- Smooths noise between live and neutral at the output of a 230 V inverter. Both lines pass through the same ring.
- 8.7 A rms in each line, flowing out in one and back in the other.
- Needs 18 µH or more in the loop at low current. The ring gives about 0.08 µH for one turn.
- The coated ring measures 14 mm inside, 22 mm outside and 10 mm high.
- Seen from the ring's axis on the board's top, the board has 2 mm holes at x = ±10.9, y = ±5.1 mm. Live uses the pair at +y, neutral the pair at -y.
- The ring stands on an insulating base, 27 mm in diameter and 1.5 mm thick, with 3.8 mm notches for the wires' ends. A 1.5 mm blade on it along x carries the ring 4.7 mm above the board and keeps the lines apart.
- Space: 27 mm in diameter, 19 mm above the 1.6 mm board.
- Hot, up to about 100 °C, and potted.
- 200,000 a year.

Since the current goes out through one coil and back through the other, the coils are wound so that their fields add. Sixteen turns then count together: 0.08 x 16² = 20 µH from only eight turns a line. Wound the other way, the two fields would cancel and leave almost nothing against this noise.

So few turns leave room for thick wire. Enamelled copper of 1.7 mm has 2.27 mm² and runs at 8.7 / 2.27 = 3.8 A/mm². Eight turns still lie side by side in a single layer inside the ring, over 130° for each coil, which makes winding simple.

The coils must stay 1.7 mm apart for the blade. The model keeps this gap only up to 14.9 mm above the board: over the ring's top, its 0.7 mm shell still joins the two coils, which in copper would short live to neutral. That shell only holds the drawn turns together and must not be made: the choke is wound from two separate enamelled wires, with the gap open right up to 17.9 mm. Their ends drop straight into the 2 mm holes and stand 0.7 mm out below the board for soldering. The wound ring is 26 mm across and 17.9 mm high above the board.

The model, in CadQuery:

```python
"""Filter choke winding. Its two coils are wound so that the fields of live and neutral add: 20 uH, and 18 at the current's crest."""

from math import cos, radians, sin
import cadquery as cq

SIDES = (-1, 1)
FIT = 0.2
BOARD_THICK = 1.6
TAIL = BOARD_THICK + 0.7  # leads end this far below the board's top, 3 clear of the case's floor under the board
FILTER_CHOKE_TURNS = 8
CHOKE_WIRE = 1.7
RING_OUT, RING_IN, RING_HIGH, RING_EDGE, RING_SHELL = 22, 14, 10, 0.8, 0.7
TURN_BUILD, TURN_PLAY, TURN_EDGE, FIRST_TURN = 2, 0.4, 0.6, 25  # a wire's room, and the angle at which each coil begins
BASE_D = 27
BASE_THICK = 1.5
DIVIDER = 1.5
RING_WALL, LEAD_CIRCLE = (RING_OUT - RING_IN) / 2, RING_OUT + TURN_BUILD
TURN_EYE = RING_HIGH - 2 * RING_EDGE + RING_WALL  # the thick wire arches over the ring's faces
RING_LEVEL = BASE_THICK + TURN_BUILD + TURN_EYE / 2
CHOKE_LEADS = [(u * LEAD_CIRCLE / 2 * cos(radians(FIRST_TURN)), v * LEAD_CIRCLE / 2 * sin(radians(FIRST_TURN))) for v in SIDES for u in SIDES]


def ring_section(build):
    return (
        cq.Workplane("XZ")
        .pushPoints([((RING_OUT - RING_WALL) / 2, RING_LEVEL)])
        .slot2D(TURN_EYE + 2 * build, RING_WALL + 2 * build, 90)
    )


turn = (
    ring_section(TURN_BUILD)
    .extrude((CHOKE_WIRE + TURN_PLAY) / 2, both=True)
    .faces("|Y")
    .edges()
    .fillet(TURN_EDGE)
)

winding = ring_section(RING_SHELL).revolve(360, (0, 0, 0), (0, 1, 0))
# The turns lie close in the ring and fan out over it
for half in (0, 180):
    coil = (
        cq.Workplane("XY")
        .polarArray(0, half + FIRST_TURN, 180 - 2 * FIRST_TURN, FILTER_CHOKE_TURNS)
        .eachpoint(lambda loc: turn.val().moved(loc))
    )
    winding = winding.union(coil)

leads = (
    cq.Workplane("XY", origin=(0, 0, -TAIL))
    .pushPoints(CHOKE_LEADS)
    .circle(CHOKE_WIRE / 2)
    .extrude(TAIL + RING_LEVEL - RING_HIGH / 2)
)
winding = winding.union(leads).cut(ring_section(0).revolve(360, (0, 0, 0), (0, 1, 0)))

# Between the coils the ring is glued to its base
divider = cq.Workplane("XY").box(
    BASE_D, DIVIDER + FIT, RING_LEVEL + RING_HIGH / 2 + FIT, centered=(True, True, False)
)
result = winding.cut(divider)
```
